The hatch over the rover's electronics has a lid: a 2 mm plastic sheet, 406 mm across and 385 mm long, bonded to a four-sided rim. This job is the rim's two end members, which run across. The 385 mm side members will copy your section and meet yours at the corners.

Under the rim lies a foam gasket on the flat deck. The hatch opening starts 22 mm in from the lid's end edge, and the rim mustn't overhang it.

Only the side members are screwed down. Their 8 mm sleeves stand 12.5 mm in from the outer edge, and the section must have room for them. An antenna 10 mm thick is glued under the sheet, and must stay off the bench when the lid is laid down. Rain must not get into the rim. Four a year.

The rim has to stiffen a thin sheet, give flat faces for glue and foam, and swallow the sleeves. Rectangular 6061-T6 tube, 20 × 15 × 1.5 mm, does all three.

Laid flat, its 20 mm width stops 2 mm short of the hatch's edge. An 8 mm sleeve centred 12.5 mm in reaches to 16.5 mm, and the tube's inner wall begins at 18.5 mm, so it fits. The 15 mm height keeps the 10 mm antenna clear of the bench by 5 mm.

The ends are sawn at 45°, 406 mm on the long edge and 366 mm on the short one. Mitres leave no open tube end for rain, and give the weld a full line round the section.

There are no holes, as the screws are all in the sides. The piece is powder coated once the rim is welded.

The part in CadQuery (millimetres):

```python
"""Lid end."""

import cadquery as cq

FRAME_X = 203
RIM = 20
RIM_H = 15
RIM_WALL = 1.5

length = 2 * FRAME_X

tube = (
    cq.Workplane("YZ")
    .rect(RIM, RIM_H)
    .rect(RIM - 2 * RIM_WALL, RIM_H - 2 * RIM_WALL)
    .extrude(length / 2, both=True)
)

# 45 degree mitres, the long side at +y
half_width = length / 2 + 1
half_height = RIM / 2 + 1
short_half = half_width - 2 * half_height
mitre = (
    cq.Workplane("XY")
    .polyline(
        [
            (-short_half, -half_height),
            (short_half, -half_height),
            (half_width, half_height),
            (-half_width, half_height),
        ]
    )
    .close()
    .extrude(RIM_H, both=True)
)

result = tube.intersect(mitre)
```
